- Guides a steel spring cup that slides up and down through a breaker's deck, and shuts the insulator above against dust.
- Datum: top of the 4 mm steel deck. It has a 76.4 mm hole, and three 6.6 mm holes on a 94 mm circle.
- The cup is 63.6 mm across and 140 mm long. With the breaker open its top is 11 mm below the datum; it rises 26 mm.
- Parts on the cup's lower end come up to 104 mm below the datum, and must stay clear.
- Above the deck, the insulator's bore is 171 mm.
- Side load: 0.57 kN from the toggle, 157 mm below the datum, as the contacts touch.
- 10,000 quick strokes without grease. 1800 a year.

The side force acts well below the deck, so the guide has to reach down towards it.

- **Length:** a tube 85 mm below the deck and an 8 mm flange above guide the cup over 93 mm. The force then acts 72 mm below the lower edge, which carries 0.57 × (72 + 93) / 93 = 1.0 kN. A shorter tube would raise that. At full lift 19 mm remain to the parts on the cup.
- **Material:** acetal slides on steel without grease, which would collect dust under the insulator.
- **Bore:** 64 mm, so 0.2 mm a side. That guides the cup and leaves little gap for dust.
- **Wall:** 6 mm. The 1.0 kN bends the tube at the deck, 81 mm higher, with 81,000 / 21,400 = 3.8 MPa.
- **Flange:** 110 mm, with three holes for M6 screws.
- **Making:** turned from tube, bore and flange in one chucking, so that the cup stands square to the deck.

The part in OpenSCAD (millimetres):

```openscad
// Cup guide.

$fn = 96;

CUP_D = 64;
SLEEVE_SCREWS = [for (a = [90, 210, 330]) polar(47, a)];

eps = 0.01;
edge = 1;
sleeve_r = (CUP_D + 12) / 2;
flange_r = 110 / 2;
bottom = -85;
top = 8;

function polar(radius, degrees) = radius * [cos(degrees), sin(degrees)];

module holes(start, end, diameter, centres = [[0, 0]]) {
    for (c = centres)
        translate([c[0], c[1], start - eps])
            cylinder(d = diameter, h = end - start + 2 * eps);
}

difference() {
    rotate_extrude()
        polygon([
            [0, bottom],
            [sleeve_r - edge, bottom],
            [sleeve_r, bottom + edge],
            [sleeve_r, 0],
            [flange_r, 0],
            [flange_r, top - edge],
            [flange_r - edge, top],
            [0, top]
        ]);
    holes(bottom, top, CUP_D);
    holes(0, top, 6.6, SLEEVE_SCREWS);
}
```
